This is the fixed magnet body of a holding brake in a servo motor: six springs, 7.5 mm across and 96 N each at 12.65 mm long, push an armature off it, and its coil pulls the armature back across 0.15 mm. It sits on a flat seat in a cup 101 mm across at the floor, flattened 46.6 mm from the axis on the connector side, and centres in a 46 mm bore of which 2 mm is free. Three M4 screws come through the seat on a 90 mm circle at 105°, 225° and 345° from the side opposite the flat, anticlockwise as seen from the armature; three more, at 0°, 120° and 240° on the same circle, hold the brake's other plates to the front. The coil is 59.2 by 76.8 mm and 12.8 mm high, with a socket 5 mm high and 9.8 mm wide toward the flat. A 40 mm bearing must pass through the middle; 20,000 a year.

The body carries the coil's flux, so it is soft S235, turned from bar and zinc plated; the plating also helps to keep the armature from sticking.

The bore is 41 mm, for the bearing to pass. A groove from 59 to 77 mm, 13.5 mm deep, sinks the coil 0.7 mm below the face. It leaves an inner pole of π/4 × (59² − 41²) = 1,414 mm² and a floor of 5.5 mm for the flux to cross.

The outer pole runs to 99 mm and also houses the springs, in six 8 mm pockets on an 88 mm circle, with 1.5 mm of steel on each side. They are 12.5 mm deep, so with the 0.15 mm gap the springs stand at 12.65 mm.

The body is 19 mm thick. A 1.5 mm spigot centres it, and a flat 46 mm from the axis fits it to the cup. A slot 10 mm wide and 7 mm deep, open to the face, lets coil leads and socket drop in together.

The model, in CadQuery:

```python
"""Brake core."""

from math import cos, radians, sin, tan
import cadquery as cq

LEAD_IN = 0.5
PILOT_PLAY = 0.04  # off the diameter of each spigot
PITCH = {2.5: 0.45, 3: 0.5, 4: 0.7, 5: 0.8}
LINER_D = 46
BRAKE_D, BRAKE_FLAT_X, BRAKE_BORE, BRAKE_CORE_T, BRAKE_PILOT_L = 99, -46, 41, 19, 1.5  # the rear bearing passes through its bore
COIL_GROOVE, COIL_GROOVE_DEPTH, LEAD_SLOT_W, LEAD_SLOT_DEPTH = (59, 77), 13.5, 10, 7
SPRING_CIRCLE = 88
POCKET_D = 8
POCKET_DEPTH = 12.5
MOUNT_CIRCLE, MOUNT_ANGLE = 90, 105
POST_CIRCLE = 90


def polar(r, angle):
    return r * cos(radians(angle)), r * sin(radians(angle))


def circle_of(d, count, start=0):
    return [polar(d / 2, start + 360 / count * k) for k in range(count)]


def revolved(points):
    """A half section (r, z), revolved about z."""
    return cq.Workplane("XZ").polyline(points).close().revolve(360, (0, 0, 0), (0, 1, 0))


def drill_tip(d):
    return d / 2 / tan(radians(59))


def drilled_depth(m, depth):
    """Full-diameter depth of the core hole under a thread of that depth."""
    return depth + 3 * PITCH[m]


def tapped_hole(m, depth):
    """A drilled hole from z = 0 down, tapped to that depth."""
    d = m - PITCH[m]
    bottom = drilled_depth(m, depth)
    return revolved([(0, 0), (m / 2, 0), (m / 2, -depth), (d / 2, -depth), (d / 2, -bottom), (0, -bottom - drill_tip(d))])


def tapped_holes(workplane, points, m, depth):
    hole = tapped_hole(m, depth).val()
    return workplane.pushPoints(points).eachpoint(lambda loc: hole.moved(loc), useLocalCoordinates=True)


def facing_front(z):
    return cq.Workplane("XY", origin=(0, 0, z))


def facing_rear(z):
    """Looks out of the seat, away from the armature; its y runs against the body's."""
    return cq.Workplane(cq.Plane(origin=(0, 0, z), xDir=(1, 0, 0), normal=(0, 0, -1)))


def from_rear(points):
    return [(x, -y) for x, y in points]


BRAKE_SCREWS = circle_of(MOUNT_CIRCLE, 3, MOUNT_ANGLE)
SPRINGS = circle_of(SPRING_CIRCLE, 6, 30)
POSTS = circle_of(POST_CIRCLE, 3)
BRAKE_PILOT_R = (LINER_D - PILOT_PLAY) / 2
POST_TAP = 11
MOUNT_TAP = 7.5

r, bore, t = BRAKE_D / 2, BRAKE_BORE / 2, BRAKE_CORE_T
core = revolved([(bore + LEAD_IN, -BRAKE_PILOT_L), (BRAKE_PILOT_R - LEAD_IN, -BRAKE_PILOT_L), (BRAKE_PILOT_R, LEAD_IN - BRAKE_PILOT_L), (BRAKE_PILOT_R, 0), (r - LEAD_IN, 0), (r, LEAD_IN),
                 (r, t - LEAD_IN), (r - LEAD_IN, t), (bore + LEAD_IN, t), (bore, t - LEAD_IN), (bore, LEAD_IN - BRAKE_PILOT_L)])
core = core.cut(facing_front(t).circle(COIL_GROOVE[1] / 2).circle(COIL_GROOVE[0] / 2).extrude(-COIL_GROOVE_DEPTH))
core = core.cut(cq.Workplane("XY", origin=(BRAKE_FLAT_X - 10, 0, t / 2)).box(10, BRAKE_D, 2 * t, centered=(False, True, True)))
core = core.cut(facing_front(t).pushPoints(SPRINGS).circle(POCKET_D / 2).extrude(-POCKET_DEPTH))
core = core.cut(tapped_holes(facing_front(t), POSTS, 4, POST_TAP))
# the coil's leads and socket drop into this slot
core = core.cut(
    cq.Workplane("XY", origin=(-sum(COIL_GROOVE) / 4 - r, 0, t - LEAD_SLOT_DEPTH))
    .box(r, LEAD_SLOT_W, LEAD_SLOT_DEPTH, centered=(False, True, False))
)
core = core.cut(tapped_holes(facing_rear(0), from_rear(BRAKE_SCREWS), 4, MOUNT_TAP))

result = core
```
